- Purpose: a fixed, decorative wing, fitted last by hand without tools. It must not come out in play.
- Datum: the mouth of the slot in the toy's side, 18 mm from the mid-plane. Y runs outward along the wing, 55 degrees above horizontal; X is forward; Z points to the wing's lower side.
- Slot: X -1.2 to 7.2, Z -0.1 to 4.4. Its cheeks end at Y -8, with free space behind them.
- A notch 1.9 mm wide at X 3, on the upper side, has its floor at Y -1.2 and reaches up to Z -1.15.
- Two ribs deeper inside, within X 1.1 to 4.9 and Y -9.7 to -6.3, present a face at Z -0.1 that can take a load when the wing is pressed down.
- The tip must stay within 70 mm of the toy's mid-plane.
- Handled by children, indoors. Yearly need: 200,000.

Two prongs and a tongue do the holding. The wing is injection moulded in tinted translucent polypropylene, which lets the prongs bend as they click in without cracking.

Each prong is 1.1 mm thick and carries a square barb 0.55 mm proud. The barbs snap out behind the cheeks with 0.2 mm to spare, and their square faces don't cam back out. A small lug drops into the notch and stops the wing at the right depth.

Pressing the tip down would bend a short tab hard. The 3.8 mm wide tongue between the prongs therefore reaches on to Y -9.9 and bears on the inner ribs, which lengthens the lever that resists.

The arm is solid for its first 20 mm, where the bending is greatest, and hollowed to 1.5 mm walls beyond, which thin to 1 mm under the two furrows along it. It is open on the upper side, so the mould opens straight. Three thinner feathers overlap behind it. The tip reaches about 59 mm from the mid-plane.

The model, in build123d:

```python
"""Wing right."""

import cmath
import math
from bisect import bisect
from functools import cache
from itertools import accumulate
from build123d import *

CUT = Mode.SUBTRACT
WALL = 1.5  # of the shells
DRAFT, FIT_DRAFT = 0.75, 0.6  # degrees, on bosses and ribs, and on faces that fit
LEAN = math.tan(math.radians(2))  # draft of the skins
SKIRT = 1.0  # skins run on so far under the parting plane
WING_ARM = (
    [(3, -4),
     (6.8, 1, -0.8, 0.5, 4.2, 3.6, 3.6),
     (6.9, 7, -2.5, 7, 4.3, 3.4, 3.4),
     (8.6, 17, -5.5, 18, 4.4, 2.8, 2.4, 0.4),
     (11, 31, -7.5, 28.5, 4.5, 3, 2.4, 0.4),
     (9, 40.5, -9, 33, 4.5, 3, 2.4, 0.4),
     (2.3, 46.3, -11.3, 35, 4.4, 3, 2.4, 0.4),
     (-11, 50, -17, 37.5, 4.1, 2.8, 2.4, 0.45),
     (-21, 55.5, -27, 41.3, 3.9, 2.6, 2.4),
     (-27.5, 63, -36.5, 46, 3.7, 2.6, 2.4),
     (-33, 69.5, -41, 55.5, 3.4, 2.6, 2.4),
     (-39.3, 68)],
    (72, 29),
    (-0.5, (3, 6, 1.5), (4, 18, 2), (6, 31, 2), (3, 40, 2), (-9, 45, 1.8), (-20, 49, 1.5)),
    (-0.5, (0.5, 9, 1.4), (-1, 19, 1.9), (-2.5, 30, 1.9), (-4.5, 38.5, 1.9), (-14, 41.8, 1.6)))
FEATHERS = [
    ([(1, 30), (-5, 36, -4, 23, 2.6, 2.6, 2.6), (-19, 41, -19, 24.5, 3, 2.6, 2.6), (-29, 46, -31, 27.5, 3, 2.6, 2.6), (-35.5, 49, -40, 34.5, 2.7, 2.6, 2.6), (-42.3, 44)], (24, 13)),
    ([(2, 19), (-3, 25.5, -3, 12, 2.3, 2.6, 2.6), (-17, 28, -17, 11.7, 2.7, 2.6, 2.6), (-27, 29.5, -28.5, 15, 2.5, 2.6, 2.6), (-33.7, 23.5)], (22, 13)),
    ([(3.5, 6), (0, 14, -0.5, 1.5, 2, 2.6, 2.6), (-7, 15.5, -7.5, 2.3, 2.4, 2.6, 2.6), (-14, 16, -15, 5.3, 2.2, 2.6, 2.6), (-19, 11.3)], (18, 13))]
WING_TAB = (-1.1, 7.1, -4, 0.6, 4.3)  # from and to along X, from and to along the wing, thickness
WING_STOP = (1.6, -1.2, 1)
PRONG_THICK, PRONG_HIGH, PRONG_END, BARB, BARB_AT = 1.1, 3, -9.8, 0.55, -8  # each wing clicks in with 9 N, and its square barbs keep it there
BARB_ROOM = 0.2  # between the barbs and the cheeks that they catch under, with the wing pushed home
WING_TONGUE = (3.8, -6)
WING_SOLID = 20  # the arm is hollow from here outward


def through(knots, values):
    """A smooth curve through the values that doesn't overshoot a step."""
    gaps = [b - a for a, b in zip(knots, knots[1:])]
    rates = [(b - a) / g for a, b, g in zip(values, values[1:], gaps)]
    slopes = [(p * h + q * g) / (g + h) for p, q, g, h in zip(rates, rates[1:], gaps, gaps[1:])]
    slopes = [math.copysign(min(abs(s), 2.5 * abs(p), 2.5 * abs(q)), s) for s, p, q in zip(slopes, rates, rates[1:])]
    slopes = [2 * rates[0] - slopes[0], *slopes, 2 * rates[-1] - slopes[-1]]

    def value(s):
        k = min(bisect(knots, s), len(gaps)) - 1
        t, g = (s - knots[k]) / gaps[k], gaps[k]
        return (1 - t) ** 2 * ((1 + 2 * t) * values[k] + t * g * slopes[k]) + t * t * ((3 - 2 * t) * values[k + 1] + (t - 1) * g * slopes[k + 1])

    return value


def spaced(items, steps, count):
    """So many items at even distances along a chain of them."""
    run, out = [0, *accumulate(steps)], []
    for i in range(count):
        k = min(bisect(run, s := run[-1] * i / (count - 1)), len(steps)) - 1
        out.append(tuple(a + (b - a) * (s - run[k]) / steps[k] for a, b in zip(items[k], items[k + 1])))
    return out


def arch(x, y, turn, half, high, full_a, full_b, crown, count):
    """Points on one section, from foot a over the crown to foot b."""
    points = []
    for k in range(count):
        t = math.pi / 2 * (1 - math.cos(math.pi * k / (count - 1)))
        full, reach = (full_a, crown) if t < math.pi / 2 else (full_b, crown - 1)
        c, s = abs(math.cos(t)), abs(math.sin(t))
        r = (c**full + s**full) ** (-1 / full)
        across = half * (2 * crown - 1 - 2 * reach * r * c)
        points.append((x + across * math.cos(turn), y + across * math.sin(turn), (high + SKIRT) * r * s - SKIRT))
    return points


def arches(rows, along, across):
    """Sections at even steps from tip to tip. Widths and heights are blended as squares, which rounds the tips."""
    ways = [complex(r[2] - r[0], r[3] - r[1]) for r in rows[1:-1]]
    turns = accumulate((cmath.phase(b / a) for a, b in zip(ways, ways[1:])), initial=cmath.phase(ways[0]))
    table = [((r[0] + r[2]) / 2, (r[1] + r[3]) / 2, t, abs(w / 2) ** 2, (r[4] + SKIRT) ** 2, *r[5:], *(2, 2, 0.5)[len(r) - 5 :]) for r, w, t in zip(rows[1:-1], ways, turns)]
    table = [(*rows[0], table[0][2], 0, 0, *table[0][5:]), *table, (*rows[-1], table[-1][2], 0, 0, *table[-1][5:])]
    knots = [0, *accumulate(math.dist(a[:2], b[:2]) for a, b in zip(table, table[1:]))]
    curves = [through(knots, column) for column in zip(*table)]

    def section(s, count):
        x, y, turn, half, high, *shape = (curve(s) for curve in curves)
        return arch(x, y, turn, math.sqrt(max(half, 0)), math.sqrt(max(high, 0)) - SKIRT, *shape, count)

    fine = [knots[-1] * (1 - math.cos(math.pi * k / 800)) / 2 for k in range(801)]
    fine = [(s, ends) for s in fine if (ends := section(s, 3))[1][2] > -0.4 * SKIRT]
    steps = [sum(map(math.dist, a, b)) for (_, a), (_, b) in zip(fine, fine[1:])]
    sections = [section(s, 161) for s, in spaced([(s,) for s, _ in fine], steps, along)]
    return [spaced(points, list(map(math.dist, points, points[1:])), across) for points in sections]


def relief(x, y, strokes):
    """How far ridges (+) and furrows (-) lift the skin there. A stroke is (lift, (x, y, half width), ...)."""
    total, p = 0, complex(x, y)
    for lift, *beads in strokes:
        nearest = 1
        for (ax, ay, ar), (bx, by, br) in zip(beads, beads[1:]):
            a, way = complex(ax, ay), complex(bx - ax, by - ay)
            t = min(max(((p - a) / way).real, 0), 1)
            nearest = min(nearest, abs(p - a - t * way) / (ar + (br - ar) * t))
        total += lift * (1 - nearest**2) ** 2
    return total


def flowing(stroke):
    """The stroke with its corners rounded off."""
    lift, *beads = stroke
    if len(beads) > 2:
        curves = [through(range(len(beads)), column) for column in zip(*beads)]
        beads = [tuple(curve(k / 4) for curve in curves) for k in range(4 * len(beads) - 3)]
    return lift, *beads


def net(form, grow=0.0, plain=False):
    """The points of a skin, grown outward (+) or inward (-); plain leaves its strokes off."""
    rows, (along, across), *strokes = form
    grid, strokes = arches(rows, along, across), [] if plain else [flowing(s) for s in strokes]

    def normal(i, j):
        u = Vector(grid[min(i + 1, along - 1)][j]) - Vector(grid[max(i - 1, 0)][j])
        return u.cross(Vector(grid[i][min(j + 1, across - 1)]) - Vector(grid[i][max(j - 1, 0)])).normalized()

    def point(i, j):
        (x, y, z), (nx, ny, nz) = grid[i][j], normal(i, j) * outward
        lift = grow + relief(x, y, strokes)
        z += lift * nz * min(1, (z + SKIRT) / (2 * SKIRT))
        return x + nx * (lift - LEAN * z), y + ny * (lift - LEAN * z), z

    outward = math.copysign(1, normal(along // 2, across // 2).Z)
    return [[point(i, j) for j in range(across)] for i in range(along)]


def skin(form, grow=0.0, plain=False):
    """The solid half body of a form."""
    grid = net(form, grow, plain)
    for end in (0, -1):  # the two end sections are flat, so that they can be capped
        a, b, count = Vector(grid[end][0]), Vector(grid[end][-1]), len(grid[end]) - 1
        grid[end] = [a + (b - a) * (1 - math.cos(t)) / 2 + Vector(0, 0, 0.4 * SKIRT * math.sin(t)) for t in (math.pi * k / count for k in range(count + 1))]
    return Solid.make_loft([Wire([Edge.make_spline(p, parameters=list(range(len(p)))), Edge.make_line(p[-1], p[0])]) for p in grid])


def block(x0, x1, y0, y1, z0, z1, flare=DRAFT):
    """A block with these sides at z0. It widens toward z1 by flare (degrees)."""
    levels = (z0, 0), (z1, abs(z1 - z0) * math.tan(math.radians(flare)))
    return Solid.make_loft([Wire.make_polygon([(x0 - g, y0 - g, z), (x1 + g, y0 - g, z), (x1 + g, y1 + g, z), (x0 - g, y1 + g, z)]) for z, g in levels], ruled=True)


def under():
    """All that lies under the parting plane."""
    return Solid.make_box(260, 260, 25, Plane((-140, -80, -25)))


@cache
def wing_outside():
    """Arm, feathers and tab. The tab ends in a tongue, which bears on the two ribs inside the toy, between two barbed prongs."""
    (x0, x1, y0, y1, thick), (tongue, thins) = WING_TAB, WING_TONGUE
    middle, flank, catch = (x0 + x1) / 2, (x1 - x0) / 2 - 0.05, BARB_AT - BARB_ROOM
    prong = [(flank, y0 + 1), (flank, catch), (flank + BARB, catch), (flank + BARB, BARB_AT - 0.5), (flank - 0.1, PRONG_END), (flank - PRONG_THICK, PRONG_END), (flank - PRONG_THICK, y0 + 1)]
    with BuildPart() as wing:
        for form in (WING_ARM, *FEATHERS):
            add(skin(form))
        add(block(x0, x1, y0, y1, 0, thick, -FIT_DRAFT))
        with BuildSketch(Plane((middle, 0, 0))):
            Polygon(*prong[::-1], align=None)
            mirror(about=Plane.YZ)
        extrude(amount=PRONG_HIGH)
        with BuildSketch(Plane.YZ.offset(middle)):
            Polygon((PRONG_END - 0.1, 0), (y0 + 1, 0), (y0 + 1, thick), (thins, thick), (PRONG_END - 0.05, PRONG_HIGH - 0.2), align=None)
        blade = extrude(amount=tongue, both=True, mode=Mode.PRIVATE)
        add(blade & block(middle - tongue / 2, middle + tongue / 2, PRONG_END - 1, y1, 0, thick + 1, -FIT_DRAFT))
    return wing.part


@cache
def wing_inside():
    (x0, x1, _, y1, _), (wide, face, high) = WING_TAB, WING_STOP
    with BuildPart() as room:
        add(skin(WING_ARM, -WALL, plain=True))
        add(block(-20, 20, -10, WING_SOLID, -2, 10, 10), mode=CUT)
        add(under())
        add(block((x0 + x1 - wide) / 2, (x0 + x1 + wide) / 2, face, y1, 0, -high, 0), mode=CUT)
    return room.part


outside = wing_outside()
inside = wing_inside()

with BuildPart() as shell:
    add(outside)
    add(Solid.make_box(250, 250, 15, Plane((-135, -75, -15 - SKIRT / 2))))
    add(inside, mode=CUT)

result = shell.part
```
